- Keeps an O-ring in its seat and guides the sliding stem of an air valve in a pipette controller. Four places in each unit: 80,000 a year.
- Datum: the face toward the O-ring, z = 0, positive away from the ring. Sizes in mm.
- Valve block: round pocket, 5.8 in diameter and 3 deep, with a step at z = 0. Beyond the step lies the ring's seat, 4.55 in diameter.
- Stem: 2.5 in diameter, sliding 10.
- In two of the places the stem carries a head, 3.3 across and 0.6 thick. A spring pulls it toward the ring with 4.2 N, and the gland must stop it at z = 1.2.
- Air must flow past the stem at least as freely as through the valve's 1.4 bore.
- Pressure: 0.3 bar either way.

Guiding the stem closely and letting air past it pull against each other. A round hole with 0.08 mm of play would leave only 0.3 mm² for air. A square hole, 2.58 mm across, guides on its four flats and leaves its corners open: 2.58² − 4.91 = 1.75 mm². The valve's 1.4 mm bore has 1.54 mm².

The gland is acetal, on which a steel stem slides easily, and injection moulded; 80,000 a year soon pay for the mould.

- **Outside:** 5.9 mm, pressed into the 5.8 mm pocket. The first 0.4 mm tapers, so it starts straight. The step stops it, and in the two places with a head the spring's 4.2 N presses it against that step.
- **Floor:** 1.2 mm thick. It closes the ring's seat on one side and stops the stem's head on the other.
- **Recess:** 3.9 to 4.0 mm wide behind the floor. It gives the 3.3 mm head room and leaves a wall of about 1 mm. All four places take the same piece.

The model, in CadQuery:

```python
"""Gland. z = 0 lies against an O-ring. The square hole guides the stem, and its corners let the air by."""

import cadquery as cq

GLAND_D, GLAND_L, GLAND_FLOOR, GLAND_PRESS = 5.8, 3, 1.2, 0.1
STEM_D = 2.5

r = (GLAND_D + GLAND_PRESS) / 2
gland = (
    cq.Workplane("XZ")
    .polyline([(0, 0), (r - 0.2, 0), (r, 0.4), (r, GLAND_L), (2, GLAND_L), (1.95, GLAND_FLOOR), (0, GLAND_FLOOR)])
    .close()
    .revolve(360, (0, 0), (0, 1))
    .cut(cq.Workplane("XY").rect(STEM_D + 0.08, STEM_D + 0.08).extrude(GLAND_L))
)

result = gland
```
